A suction hose, 3 mm across, passes from a robot mop's water tank into the dry bay of its pump, and no water may follow it. The partition is about 1.7 mm thick at this height. It has a notch 6 mm deep, open at the top, 6 mm wide at its foot and 6.2 mm at its mouth, and the hose crosses through the notch's middle. A flat lid is later welded on, level with the partition's top edge. Stood on its side, the full tank puts about 2 kPa on the joint. The seal has to be fitted by hand, 60,000 times a year, and stay tight in water for the robot's life.

An open notch lets the seal slide in from above with the lid still off, so I shape it as a square grommet rather than a round one.

Its core is 6.8 mm square. In the notch it is squeezed on each side, by 0.4 mm at the foot and 0.3 mm at the mouth. Resting on the notch's floor it stands 0.8 mm proud, and the lid presses that down, which squeezes it by 0.4 mm at the top and 0.4 mm at the bottom. That pressure also closes the 3 mm bore round the hose.

Two flanges, 1.15 mm thick, reach 0.8 mm past the core at the sides and below. The groove between them is 1.7 mm wide and straddles the partition, so the seal can't be pulled through with the hose. At the top the flanges end flush with the core, where the lid lies.

Silicone stays soft in water and needs little force to seal. It is moulded with the steel opening along the grooves, and one sliding pin makes the bore.

The model, in FreeCAD:

```python
"""Hose seal. A grommet round the suction hose, slid into the notch between tank and pump bay and squeezed by the tank's lid. The hose runs along z, and the notch opens toward +y."""

import FreeCAD as App
import Part
from FreeCAD import Vector

SIDES = (1, -1)  # the partition's two faces
HOSE_D = 3
HOSE_NOTCH = 6


def slab(x, y, span, r=0):
    """x and y are (from, to), or one number for half of a centred width."""
    (x0, x1), (y0, y1) = (v if isinstance(v, tuple) else (-v, v) for v in (x, y))
    z0, z1 = sorted(span)
    box = Part.makeBox(x1 - x0, y1 - y0, z1 - z0, Vector(x0, y0, z0))
    if r:
        box = box.makeFillet(r, [e for e in box.Edges if e.BoundBox.ZLength > 1e-3])
    return box


half = HOSE_NOTCH / 2 + 0.4
seal = slab(half, half, (-2, 2), r=0.4)
for side in SIDES:
    seal = seal.fuse(slab(half + 0.8, (-half - 0.8, half), (side * 0.85, side * 2), r=0.4))
seal = seal.removeSplitter()
seal = seal.cut(Part.makeCylinder(HOSE_D / 2, 6, Vector(0, 0, -3)))

result = seal
Part.show(result)
```
